- First gear of a robot's wrist-bending drive, carried by the motor's shaft.
- Shaft: Ø19, 28 mm long from its shoulder (z = 0), with a 6 mm key and an M6 thread in its end.
- Mating idler: 80 teeth, module 2, 20° pressure angle, teeth from z = 52 to 72, centre distance 125 mm.
- The shaft stands in a Ø80 bore of the housing wall, which ends at z = 16. The motor comes from one side and the pinion from the other.
- Torque: 8 Nm rated, 18.5 Nm peak, reversing. Speed: 3,240 rpm.
- Oil-lubricated under a cover. 1,500 a year.

At a centre distance of 125 mm, an 80-tooth idler of module 2 leaves 45 teeth. The tooth load is small, 18.5 Nm / 0.045 m = 410 N over 20 mm of width. Wear decides the steel: at 15 m/s on the pitch line, reversing all day, the flanks should be hard. So the blank is 16MnCr5, turned, hobbed, case-hardened and ground.

The idler runs well beyond the shaft's end. A Ø38 hub therefore reaches from the shoulder to the toothed rim, which is Ø94 over the tips. The Ø19 bore with its keyway is 28.5 mm long, just longer than the shaft, so a washer and screw clamp the hub against the shoulder.

Beyond the shaft the bore opens to Ø28. That gives room for the washer, lets the keyway's cutting tool run through, and leaves 5 mm of hub wall.

The model, in CadQuery:

```python
"""Bend pinion."""

import math
import cadquery as cq


def polar(r, angle):
    return r * math.cos(math.radians(angle)), r * math.sin(math.radians(angle))


# Wrist motor
shaft, key = 19, 6

# Gear
module, teeth, shift, start, end, thinned = 2, 45, 0, 52, 72, 0.06

# Blank
hub_d, relief_d = 38, 28
shaft_end = 28.5
edge = 0.5


def tip_diameter():
    return round(module * (teeth + 2 + 2 * shift), 2)


def toothed():
    """A disc with 20 degree involute teeth; the first gap lies on +x."""
    m, z, pressure = module, teeth, math.radians(20)
    pitch = m * z / 2
    base, root, tip = pitch * math.cos(pressure), pitch + m * (shift - 1.25), tip_diameter() / 2
    involute = lambda a: math.tan(a) - a

    def flank(r):
        return r, math.degrees((math.pi / 2 - 2 * shift * math.tan(pressure)) / z + thinned / (2 * pitch) - involute(pressure) + involute(math.acos(base / r)))

    def root_fillet(angle):
        """Where the hob's rounded tip cuts, as the blank rolls."""
        angle, nose = math.radians(angle), 0.38 * m
        sunk, aside = pitch - root - nose, math.pi * m / 4 - (1.25 * m - nose) * math.tan(pressure) - nose / math.cos(pressure) + thinned / 2
        x, y = sunk / math.tan(angle) + nose * math.cos(angle), pitch - sunk - nose * math.sin(angle)
        return math.hypot(x, y), math.degrees(math.atan2(x, y) - (sunk / math.tan(angle) - aside) / pitch)

    side = [root_fillet(90), root_fillet(42), root_fillet(20), flank(root + 1.1 * m), flank(tip)]
    profile = cq.Workplane("XY", origin=(0, 0, start))
    for k in range(z):
        left, right = ([polar(r, 360 * k / z + sense * angle) for r, angle in side] for sense in (-1, 1))
        profile = profile.moveTo(*left[4]) if k == 0 else profile.lineTo(*left[4])
        profile = (
            profile.threePointArc(left[3], left[2])
            .threePointArc(left[1], left[0])
            .lineTo(*right[0])
            .threePointArc(right[1], right[2])
            .threePointArc(right[3], right[4])
        )
    return profile.close().extrude(end - start)


def keyway_top(d, width):
    """DIN 6885: how far a hub's keyway reaches from the axis."""
    return d / 2 + {6: 2.8, 8: 3.3, 10: 3.3, 28: 6.4}[width]


hub = cq.Workplane("XY").circle(hub_d / 2).extrude(start).faces("<Z").edges().chamfer(edge)

# Shaft bore and the wider bore beyond it, with their chamfers
bore = (
    cq.Workplane("XZ")
    .polyline([
        (0, 0),
        (shaft / 2 + edge, 0),
        (shaft / 2, edge),
        (shaft / 2, shaft_end - edge),
        (shaft / 2 + edge, shaft_end),
        (relief_d / 2, shaft_end),
        (relief_d / 2, end - edge),
        (relief_d / 2 + edge, end),
        (0, end),
    ])
    .close()
    .revolve(360, (0, 0), (0, 1))
)

keyway = cq.Workplane("XY").box(keyway_top(shaft, key), key, shaft_end, centered=(False, True, False))

result = toothed().union(hub).cut(bore).cut(keyway)
```
